Design the key cap through which a finger works the power switch of a cleaning robot. Lamps on the board below must shine through it.

Heights count from the top of the switch's plunger at rest:
- the plunger is 3.5 mm across, moves 0.25 mm and needs 1.6 N;
- the deck has a 27.4 mm hole from 2.5 to 4.5 mm;
- a trim ring sits above it, from 4.5 to 8.2 mm, with a bore of 24.6 mm;
- the lid's surface is at 8.0 mm.

The cap goes in from above before the ring does. It must not come out past the ring, and must not hold the switch pressed when parts vary. Yearly need: 20,000.

Light has to pass, so the cap is moulded in translucent polycarbonate, which also survives years of pressing.

It is a shallow cup turned upside down. The top is 1.6 mm thick and the skirt about 1.3 mm, which leaves a hollow for the light to spread in. A post in the middle, about 3 mm thick, reaches down to the plunger, so the force goes straight into the switch.

The skirt is 24.2 mm across, 0.2 mm clear of the ring on each side. At its foot a flange 26.6 mm across is too big for the ring's bore and keeps the cap in. Its top is 0.4 mm below the ring. That gap matters: without it, a tall post or a low ring could hold the switch down.

The top face lies at 7.9 mm, just under the lid's surface, with a rounded edge of 0.5 mm.

The part in FreeCAD (millimetres):

```python
"""Power button. z counts up from the floor under the robot; the plunger's top at rest lies at z = 72."""

import FreeCAD as App
import Part
from FreeCAD import Vector

TOP = 80
POWER_D = 28
RING_W = 1.7
BUTTON_FLANGE = 74.9
KEY_BOARD_Z = 65.4
BOARD_T = 1.6

d = POWER_D

r, foot = d / 2 - RING_W - 0.2, KEY_BOARD_Z + BOARD_T + 5

flange = Part.makeCylinder(r + 1.2, 1.2, Vector(0, 0, BUTTON_FLANGE))
button = Part.makeCone(r, r - 0.05, TOP - 0.1 - (BUTTON_FLANGE + 1.2), Vector(0, 0, BUTTON_FLANGE + 1.2))
hollow = Part.makeCone(r - 1.3, r - 1.4, TOP - 1.7 - BUTTON_FLANGE, Vector(0, 0, BUTTON_FLANGE))
plunger = Part.makeCone(1.4, 1.5, TOP - 1.7 - foot, Vector(0, 0, foot))

cap = flange.fuse(button).cut(hollow).fuse(plunger).removeSplitter()

rim = [e for e in cap.Edges
       if isinstance(e.Curve, Part.Circle) and abs(e.CenterOfMass.z - (TOP - 0.1)) < 0.001]
cap = cap.makeFillet(0.5, rim)

result = cap
Part.show(result)
```
